- Upper copper layer of an inverter's laminated bus: 450 A in, 270 A to each of three modules.
- Datum: terminal plane y 0, rear positive; mid-width x 0; chassis foot z 0. Places are (x,z), all M6.
- Connect at y 0: capacitors (±34.2, 75/170/265); feed link (-207,451)(-207,473); modules (-161,521.5)(-11,521.5)(139,521.5).
- Beneath lie a 1.9 mm plate and 0.5 mm film. The film ends at x ±195, z 40 and 500, and has 19 mm holes over every capacitor terminal.
- Stay clear of mid-potential terminals at x ±65.9 and ±134.2, and minus terminals at x ±165.9, on the same three rows. The modules' minus terminals are 22 mm to the right of the plus ones.
- Creepage: 10 mm to minus, 5 to mid-potential.
- Low inductance: cover as much of the lower plate (x ±185, z 50-490) as possible.
- 1,500 a year.

The plate lies 2.4 mm above the terminals it must reach. Loose spacers would mean eight more pieces and twice the contact faces, so I emboss eight cups 2.4 deep with 13 mm flat floors. Copper 1.9 thick can still be drawn that far.

The three module fingers are joggled down by the same 2.4 mm, starting at z 501, just past the film. Each is 30 wide: 57 mm², 4.7 A/mm² at 270 A. The tab to the link is 48 wide, 91 mm² and 4.9 A/mm². Fingers start 5 mm left of each module's centre, which leaves 10 mm to a mirrored minus finger.

Round the inner mid-potential terminals I cut 30 mm holes, 5.5 mm back from the film's edge. The outer capacitors get notches 39 high, which leaves 10 mm above and below the film holes. The rest stays whole, to keep the inductance low.

The turret punches it and forms the cups, and the fingers are then joggled. The edges are brushed and the plate is nickel plated.

CAD program (FreeCAD, mm):

```python
"""Plus plate. Here y counts from the chassis's face: the brief's terminal plane, y 0, lies at y 166 (BUS_Y)."""

import FreeCAD as App
import Part
from FreeCAD import Vector
from math import ceil, radians, tan

BUS_T = 1.9
FILM_T = 0.5
CLEAR = {4: 4.5, 4.8: 5.5, 5: 5.5, 5.5: 6, 6: 6.6, 10: 11}     # screw: its clearance hole
DEPTH = 210
TRAY_Y = 28
CAN_L = 130
CAN_POST = 6
CAN_PITCH = 31.7
CAN_SEAT_H = 2
CAN_Y = TRAY_Y + CAN_SEAT_H
CAN_ROWS, CAN_INNER, CAN_OUTER = (75, 170, 265), 50, 150
CAN_PLUS = [(s * (CAN_INNER - CAN_PITCH / 2), z) for s in (-1, 1) for z in CAN_ROWS]
CAN_MID = [(s * x, z) for s in (-1, 1) for x in (CAN_INNER + CAN_PITCH / 2, CAN_OUTER - CAN_PITCH / 2) for z in CAN_ROWS]
BUS_Y = CAN_Y + CAN_L + CAN_POST                 # the plane of all terminals
BUS_HALF = 185
BUS_Z = (50, 490)
CREEPAGE = 10                                    # over the film from plus to minus; half of it to mid-potential
DIMPLE_D, DIMPLE_H = 13, BUS_T + FILM_T
FILM_HOLE = 19
BUS_HOLE = FILM_HOLE + CREEPAGE + 1
FINGER_W = 30
JOGGLE = 15
TERMINAL_PITCH = 22
LINK_SCREW_X = -207
TAB_END = -220
TAB_W = 48
PLUS_LINK = 462
MODULE_Z = 590
PHASES = (-150, 0, 150)
TERMINAL_ROW = 68.5
DC_PLUS = [(p - TERMINAL_PITCH / 2, MODULE_Z - TERMINAL_ROW) for p in PHASES]


def pair(at, z):
    return [(at, z + s * TERMINAL_PITCH / 2) for s in (-1, 1)]


def slope(height, angle):
    return height * tan(radians(angle))


def prism(corners, along):
    return Part.Face(Part.makePolygon(corners + corners[:1])).extrude(along)


def pierce(points, d):
    """Cutters for round holes through the plate."""
    return [Part.makeCylinder(d / 2, DEPTH, Vector(x, 0, z), Vector(0, 1, 0)) for x, z in points]


def dimple(y, points):
    """Cones that rise DIMPLE_H to the front from y, with walls at 45 degrees."""
    return [
        Part.makeCone(DIMPLE_D / 2 + DIMPLE_H, DIMPLE_D / 2, DIMPLE_H, Vector(x, y, z), Vector(0, -1, 0))
        for x, z in points
    ]


def bus_sheet(y, side, link):
    """A plate of the laminated bus: a tab to its link, and a finger to each module, joggled down beyond the films."""
    (bottom, top), tip = BUS_Z, MODULE_Z - TERMINAL_ROW + 11
    knee = top + CREEPAGE + 1
    foot = knee + slope(y - BUS_Y, 90 - JOGGLE)
    miter = slope(BUS_T / 2, JOGGLE / 2)

    # corners of the joggle, each with its bend radius
    front = [(y, knee - miter, BUS_T), (BUS_Y, foot - miter, 2 * BUS_T)]
    back = [(BUS_Y + BUS_T, foot + miter, BUS_T), (y + BUS_T, knee + miter, 2 * BUS_T)]
    profile = [
        (y, bottom), *[c[:2] for c in front], (BUS_Y, tip),
        (BUS_Y + BUS_T, tip), *[c[:2] for c in back], (y + BUS_T, bottom),
    ]
    sheet = prism([Vector(TAB_END, py, pz) for py, pz in profile], Vector(-2 * TAB_END, 0, 0))
    for cy, cz, r in front + back:
        corner = Vector(0, cy, cz)
        bend = min(sheet.Edges, key=lambda e: e.CenterOfMass.distanceToPoint(corner))
        sheet = sheet.makeFillet(r, [bend])

    edges = sorted((p + side * reach for p in PHASES for reach in (CREEPAGE / 2, CREEPAGE / 2 + FINGER_W)), reverse=True)
    fingers = [(x, z) for k, x in enumerate(edges) for z in ((tip, top) if k % 2 else (top, tip))]
    tab = [(-BUS_HALF, link + TAB_W / 2), (TAB_END, link + TAB_W / 2), (TAB_END, link - TAB_W / 2), (-BUS_HALF, link - TAB_W / 2)]
    outline = [(-BUS_HALF, bottom), (BUS_HALF, bottom), (BUS_HALF, top), *fingers, *tab]
    return sheet.common(prism([Vector(x, 0, z) for x, z in outline], Vector(0, DEPTH, 0)))


y, dimples, clear = BUS_Y + DIMPLE_H, CAN_PLUS + pair(LINK_SCREW_X, PLUS_LINK), FILM_HOLE / 2 + CREEPAGE

# notches round both terminals of the outer cans
notch_x = CAN_OUTER - ceil(CAN_PITCH + BUS_HOLE) / 2
notches = [
    Part.makeBox(BUS_HALF - notch_x, DEPTH, 2 * clear, Vector(x, 0, z - clear))
    for x in (notch_x, -BUS_HALF) for z in CAN_ROWS
]

plate = bus_sheet(y, -1, PLUS_LINK).fuse(dimple(y, dimples))
plate = plate.cut(dimple(y + BUS_T, dimples))
plate = plate.cut(pierce(dimples + DC_PLUS, CLEAR[6]))
plate = plate.cut(pierce([(x, z) for x, z in CAN_MID if abs(x) < CAN_INNER + CAN_PITCH], BUS_HOLE))
result = plate.cut(notches).removeSplitter()
Part.show(result)
```
